A 10-tooth pinion of module 0.4, 20° and shift 0.4 drives this servo wheel at 9.2 mm centres with a reduction of 3.6, and the wheel passes 0.66 N·m at stall to a 10-tooth pinion of module 0.5, 20° and shift 0.4 on its own axis, whose teeth are turned down to 5.7 mm where they enter it. On the far side an output shaft 6.6 across stands 10.85 from the axis, and in height there is 3.5 between the output wheel below and a thrust face above, of which 0.2 must remain as end float. It runs slowly in grease, and 50,000 are made a year.

Height is short and the load is high: 0.66 N·m at a pitch radius of 7.2 is 92 N on the teeth. The wheel takes 3 of the 3.5 available and leaves 0.2 of float above and 0.3 below. I estimate 270 MPa at the tooth root, under the 310 at which brass yields.

The output shaft limits the diameter. A standard 36-tooth wheel has a tip radius of 7.6 and would touch the shaft, whose surface is 7.55 away. A shift of -0.4, which matches the pinion's +0.4, and teeth shortened to 0.9 of the module bring it to 7.4, so 0.15 is left.

The hole is broached to the form of the pinion's teeth and is 0.015 under size. Ten keys, each 3 long and 0.55 high, share the torque at about 16 MPa, so the press only has to hold the pieces together.

CAD program (CadQuery, mm):

```python
"""Third wheel."""

from math import acos, cos, pi, radians, sin, tan
import cadquery as cq


class Gear:
    def __init__(self, module, teeth, shift, thinning, addendum=1):
        self.module = module
        self.teeth = teeth
        self.shift = shift
        self.thinning = thinning
        self.addendum = addendum


PRESSURE_ANGLE = 20
WHEEL_3 = Gear(0.4, 36, -0.4, 0.02, 0.9)
PINION_3 = Gear(0.5, 10, 0.4, 0.01)


def pitch_d(gear):
    return gear.module * gear.teeth


def tip_d(gear):
    return gear.module * (gear.teeth + 2 * gear.addendum + 2 * gear.shift)


def root_d(gear):
    return gear.module * (gear.teeth - 2.5 + 2 * gear.shift)


STUB_3_D = 5.7
WHEEL_3_W = 3
KEY_BORES = {PINION_3: 4.6}  # drilled before the keys are broached
PRESS = 0.015


def polar(radius, angle):
    return radius * cos(angle), radius * sin(angle)


def toothed(gear, outside=None, inside=None):
    """Involute teeth between two diameters; one tooth stands on +x."""
    tip, root, angle = (outside or tip_d(gear)) / 2, (inside or root_d(gear)) / 2, radians(PRESSURE_ANGLE)
    base, pitch = pitch_d(gear) / 2 * cos(angle), 2 * pi / gear.teeth
    thickness = gear.module * (pi / 2 + 2 * gear.shift * tan(angle)) - gear.thinning

    def half(r):
        roll = acos(min(base / r, 1))
        return thickness / pitch_d(gear) + tan(angle) - angle - tan(roll) + roll

    radii = [base + (tip - base) * k / 4 for k in range(5)]
    outline = cq.Workplane("XY").moveTo(*polar(root, -half(root)))
    for k in range(gear.teeth):
        a = k * pitch
        rising = [polar(r, a - half(r)) for r in radii]
        falling = [polar(r, a + half(r)) for r in reversed(radii)]
        outline = (
            outline.lineTo(*rising[0])
            .spline(rising[1:], includeCurrent=True)
            .threePointArc(polar(tip, a), falling[0])
            .spline(falling[1:], includeCurrent=True)
            .lineTo(*polar(root, a + half(root)))
            .threePointArc(polar(root, a + pitch / 2), polar(root, a + pitch - half(root)))
        )
    return outline.close()


def keyed_hole(pinion, stub_d):
    """The hole in a wheel that grips the turned-down teeth of its pinion."""
    return toothed(pinion, stub_d - PRESS, KEY_BORES[pinion])


result = (
    toothed(WHEEL_3)
    .extrude(WHEEL_3_W)
    .cut(keyed_hole(PINION_3, STUB_3_D).extrude(WHEEL_3_W))
)
```
